A toddler's prosthetic hand turns on this stud, which its wrist unit clamps. Take the hand's flat base as the datum.

Outward, it screws into the wrist unit's 1/2-20 thread, which starts 0.6 mm off the base, with at least four full threads engaged. Inward is an aluminium socket: 1/2-20 thread from 0.5 to 11 mm, a 16.7 mm groove from 11 to 15.5 mm, then an 11.5 mm bore to a closed floor at 18 mm. A 10.69 × 3.53 mm O-ring in the groove, against its wall nearest the base, must grip the stud evenly while the hand turns half a turn each way. Half a turn inward, the stud should meet the floor.

It is tightened to 4 N m from the wrist end. A child leans on the hand with 70 N sideways, 40 mm above the base. The hand gets boiled. Quantity: 300 a year.

Even grip means that the ring must not ride on a thread or feel its lead. So the inner 6.5 mm is a plain 11 mm pilot, which clears the 11.5 mm bore and squeezes the cord by 19%. The ring's contact line stays on it through the whole turn. A 20 degree lead-in, 1.5 mm long, opens the ring on entry.

The stud is 25.4 mm long. With 17.4 mm inside, the tip stops 0.6 mm short of the floor, which is half a turn; the 8 mm outside gives five threads in the wrist unit.

A 1/4 inch hexagon, 6.5 mm deep, takes the key. At its inner end the lean gives 2.9 N m and 27 MPa, little for stainless steel 304, which also stands the clamp and the water. A 2.5 mm hole right through vents the closed bore behind the ring.

It is turned from bar, pilot and thread in one chucking, to run true.

CAD program (CadQuery, mm):

```python
"""Stud. Its wrist end is at z = 0 and the hand's base at z = 8; +z runs into the hand."""

import math
import cadquery as cq

THREAD_D = 12.7
STUD_LENGTH, STUD_CHAMFER = 25.4, 0.9
PILOT_D, PILOT_LENGTH, LEAD_IN, LEAD_ANGLE = 11, 6.5, 1.5, 20
KEY_AF, KEY_DEPTH, KEY_DRILL_D, KEY_DRILL_DEPTH, KEY_MOUTH_D = 6.35, 6.5, 6.5, 8, 7.6  # for a 1/4 inch hexagon key
VENT_D = 2.5  # lets air and wash water out from behind the ring

shoulder, lead = STUD_LENGTH - PILOT_LENGTH, LEAD_IN * math.tan(math.radians(LEAD_ANGLE))
stud = (
    cq.Workplane("XZ")
    .polyline([
        (0, 0), (THREAD_D / 2 - STUD_CHAMFER, 0), (THREAD_D / 2, STUD_CHAMFER), (THREAD_D / 2, shoulder - (THREAD_D - PILOT_D) / 2),
        (PILOT_D / 2, shoulder), (PILOT_D / 2, STUD_LENGTH - LEAD_IN), (PILOT_D / 2 - lead, STUD_LENGTH), (0, STUD_LENGTH),
    ])
    .close()
    .revolve(360, (0, 0, 0), (0, 1, 0))
    .faces("<Z").workplane()
    .cskHole(KEY_DRILL_D, KEY_MOUTH_D, 90, depth=KEY_DRILL_DEPTH)
    .faces("<Z").workplane()
    .hole(VENT_D)
)
key = cq.Workplane("XY").polygon(6, KEY_AF / math.cos(math.pi / 6)).extrude(KEY_DEPTH)

result = stud.cut(key)
```
